Inside a drone's motor two sealed bearings, 12 × 28 × 8 mm, run on a 12 mm shaft, and their inner rings must be held apart so that one screw can clamp them to the shaft. Taking the lower bearing's upper face as zero, the upper bearing begins at 13 mm; the inner rings are 17.1 mm across outside, and the fixed housing between the bearings has a 23 mm bore. The screw clamps with about 4 kN, the shaft turns at up to 3,400 rpm in damp air drawn through the motor, and the yearly need is 1,200.

The spacer must touch the inner rings and nothing else. A plain ring does that: 13 mm long, bored 12.2 mm to slide over the shaft, and 15.875 mm outside. That stays inside the 17.1 mm inner rings, so it can't rub on the seals, and leaves over 3 mm to the housing all round.

Its end area is 81 mm², so 4 kN of clamping makes about 50 MPa, well within any steel. Stainless 303 is chosen because it cuts freely and stands the damp air.

The outside is a stock bar size, so it needs no turning: the bar is drilled, parted off and faced to length. The two faces are what matters, since they set how squarely the bearings sit.

CAD program (FreeCAD, mm):

```python
"""Bearing spacer."""

import FreeCAD as App
import Part
from FreeCAD import Vector

STATOR_Z = 24
STATOR_H = 20
BEARING_W = 8
LOWER_BEARING_Z = 15
STATOR_TOP = STATOR_Z + STATOR_H
RACE_SPACER_D, RACE_SPACER_BORE, RACE_SPACER_L = 15.875, 12.2, STATOR_TOP - LOWER_BEARING_Z - 2 * BEARING_W

outside = Part.makeCylinder(RACE_SPACER_D / 2, RACE_SPACER_L)
inside = Part.makeCylinder(RACE_SPACER_BORE / 2, RACE_SPACER_L)

result = outside.cut(inside)
Part.show(result)
```
